- The lower end wall of an oil-filled electrical box on a subsea vehicle. Two leads enter through it.
- Datum: the outside of the box's back plate, on the centre line.
- The back plate is 9.5 thick, and the wall stands on it.
- Side walls: outer faces 305 from the centre line, from 190 up to 345. Below 190 they slope in to about 260 at the back plate.
- A cover flange, 750 wide, lies on top at 345.
- Leads: 150 to each side, 200 up. Their glands have M63 threads 22 long, shoulders of 95 and lock nuts 10 thick.
- Oil stands 0.5 bar over the sea outside.
- No coating that a gland could damage.
- Two a year.

With sea water outside, oil inside and glands that scrape any paint, I choose bare stainless 316. The wall is one flat piece, cut and welded round its edge.

The gland sets the greatest thickness: a 22 thread less a 10 nut leaves 12. Plate of 9.53 fits under that. At 0.5 bar over the 335 height it sees only 0.05 × 335² / (2 × 9.53²) = 31 MPa, so it also stands firm while a gland is tightened.

The outline is 650 wide from 190 up, and narrows to 620 at the back plate. It stands at least 20 proud of the side walls everywhere, so the welder has a ledge for an outside fillet and needs no exact fit.

Two holes of 63.5 pass the M63 threads, and the lock nuts hold the glands from inside. The wall has no threads of its own to wear. At 300 apart, the two shoulders leave ample room for a spanner.

The part in CadQuery (millimetres):

```python
"""Box bottom."""

import cadquery as cq

T10 = 9.53
BOX_BODY = (600, 950)
BOX_DEPTH = 345
BOX_GLANDS = (-150, 150)


def both_sides(points):
    """A half outline, completed by its mirror image about the second axis."""
    return [*points, *[(-x, y) for x, y in reversed(points) if x]]


result = (
    cq.Workplane("XY")
    .polyline(both_sides([(BOX_BODY[0] / 2 + 10, T10), (BOX_BODY[0] / 2 + 25, 190), (BOX_BODY[0] / 2 + 25, BOX_DEPTH)]))
    .close()
    .pushPoints([(x, 200) for x in BOX_GLANDS])
    .circle(63.5 / 2)
    .extrude(T10 / 2, both=True)
)
```
